An amber lamp on a road robot has to stand clear above the load, carried by a post from a clamp on the deck. Heights count from the deck: the clamp's round socket, 25.05 mm across, runs from 40 to 96 mm, and the lamp, made for a 25 mm pole, sits with its lower end at 423 mm, takes the post 16 mm deep and is held by one 2.9 mm tapping screw from the rear at 431 mm. The lamp's 4 mm lead runs down to the clamp out of the weather, somebody's elbow may push with 50 N at 520 mm, and the yearly need is 200.

Socket and lamp both ask for 25 mm outside, and the lead wants a hollow post, so this is a length of drawn tube. From the socket's floor at 40 mm to the lamp's at 439 it is 399 mm long.

The push bends it most at the clamp's mouth: 50 × (520 - 96) = 21 N m. With a 2 mm wall the section modulus is 770 mm³, so the stress is 28 MPa. A 1 mm wall would carry that too, but the lamp's tapping screw would find less than one turn of thread in it; 2 mm gives it nearly two.

The material is aluminium 6063-T6, anodised against rain and road salt. The tube is sawn square and gets one 2.4 mm pilot hole, 8 mm below its top, through the rear wall only. The 21 mm bore leaves the lead plenty of room.

The model, in build123d:

```python
"""Mast. z = 0 is its lower end, 40 mm above the deck, and +y is the rear. DECK_Z, BEACON_Z and MAST_Z count from the road."""

from build123d import *

CUT = Mode.SUBTRACT
DECK_Z = 288
MAST_D = 25
MAST_WALL = 2
FOOT_H = 96
FOOT_SOCKET = 56
BEACON_Z = 711
BEACON_SOCKET = 16
MAST_Z = DECK_Z + FOOT_H - FOOT_SOCKET
MAST_L = BEACON_Z + BEACON_SOCKET - MAST_Z


def spot(at, up=(0, 0, 1), across=None):
    return Location(Plane(at, x_dir=across, z_dir=up))


BACK = (0, 1, 0)
MAST_HOLE, MAST_HOLE_D = spot((0, MAST_D / 2, MAST_L - BEACON_SOCKET / 2), BACK), 2.4  # pilot for the beacon's tapping screw


def disc(d, z0, z1, mode=Mode.ADD):
    with Locations((0, 0, (z0 + z1) / 2)):
        Cylinder(d / 2, abs(z1 - z0), mode=mode)


def bore(places, d, depth, frame=Location()):
    """Holes down from each place; frame is where the piece stands, if the places are the product's."""
    with Locations(*[frame.inverse() * place for place in places]):
        disc(d, 0.5, -depth, CUT)


with BuildPart() as mast:
    disc(MAST_D, 0, MAST_L)
    disc(MAST_D - 2 * MAST_WALL, 0, MAST_L, CUT)
    bore([MAST_HOLE], MAST_HOLE_D, 2 * MAST_WALL)

result = mast.part
```
